The battery plug of our drone lies loose in a well in the chassis's nose. Something has to close the well and keep the plug from lifting or tipping each time a battery is pushed on or pulled off along x.

x runs rearward from the craft's middle, z up from the floor.

- The well's rim is at z 13.5. The nose is 5.6 mm wide each side of the middle at x −38.6 and 10.4 mm at x −36.1, and stays about so back to a wall at x −30.
- Two bosses with 1.2 mm core holes end at the rim, at x −34.6, y ±5.6.
- The plug's housing spans x −34.85 to −28.85, is 6.2 mm wide, and has its top at z 8.6. It must float by 0.15 mm.
- Two solder cups, 1.8 mm across, stand at x −35.65, y ±1.3. Their leads are already attached and run up and rearward.

Keep below z 16.5, fixings included. 30,000 a year.

A flat plate can close the well, but the plug's top lies 4.9 mm below the rim, so the plate needs legs to reach it.

The plate is polycarbonate, 1.2 mm thick, and follows the nose just inside its edge. Two 1.6 mm holes take thread-forming screws into the bosses.

The leads are already soldered on, so a closed hole would have to be threaded over them. I cut a slot 4.6 mm wide that is open at the rear edge, and the cover drops straight on.

Beside the slot stand two legs, each 1.3 mm thick and about 4.5 mm long. They end 0.15 mm above the housing, which is the float asked for. They run along most of its length, so it can hardly tip, and each overlaps it by about 0.7 mm.

The legs are drafted and the plate is flat, so a plain two-part mould makes it.

The model, in CadQuery:

```python
"""Plug cover."""

import math
import cadquery as cq

DRAFT = 1.2
BAY_WALL = 1.3
BAY_FRONT = -38.6
BAY_STOP = -28.7
CLEARANCE_D = 1.6
COVER_SCREW, COVER_Z, COVER_T = (-34.6, 5.6), 13.5, 1.2  # the plug's cover
PLUG, PLUG_Z, PLUG_FLOAT = (6, 6.2, 3.4), 6.9, 0.15  # A30 housing; it floats in its seat
PIN_PITCH = 2.6
TAIL_R = 0.8
CUP_D = 1.8


def tan(degrees):
    return math.tan(math.radians(degrees))


def whole(half):
    """An outline that is symmetric about its first axis, from the half on the positive side."""
    return [*half, *((a, -b) for a, b in reversed(half) if b)]


def make_plug_cover():
    # shuts the nose of the bay, and holds the battery plug down
    wall_x, plug_top = BAY_STOP - BAY_WALL, PLUG_Z + PLUG[2] / 2
    back, lane = BAY_STOP - PLUG_FLOAT - PLUG[0], (PIN_PITCH + CUP_D) / 2 + 0.1
    cover = (
        cq.Workplane("XY", origin=(0, 0, COVER_Z))
        .polyline(whole([(BAY_FRONT + 0.2, 5.5), (-36.1, 10.1), (wall_x - 0.1, 10.1)]))
        .close()
        .pushPoints([(COVER_SCREW[0], k * COVER_SCREW[1]) for k in (1, -1)])
        .circle(CLEARANCE_D / 2)
        .extrude(COVER_T)
    )
    slot = (
        cq.Workplane("XY", origin=(wall_x, 0, COVER_Z))
        .box(2 * (wall_x - back + TAIL_R + CUP_D / 2 + 0.2), 2 * lane, COVER_T, centered=(True, True, False))
        .edges("|Z")
        .fillet(1)
    )
    cover = cover.cut(slot)  # open, so that it goes on over the supply leads

    x0, x1, width = back + 0.1, wall_x - 0.2, 1.3
    height = COVER_Z - plug_top - PLUG_FLOAT
    inset = height * tan(DRAFT)
    rib = (
        cq.Workplane("XY", origin=((x0 + x1) / 2, lane + width / 2, COVER_Z))
        .rect(x1 - x0, width)
        .workplane(offset=-height)
        .rect(x1 - x0 - 2 * inset, width - 2 * inset)
        .loft(ruled=True)
    )
    return cover.union(rib).union(rib.mirror("XZ"))  # over most of the housing's length, so that it can hardly tip


result = make_plug_cover()
```
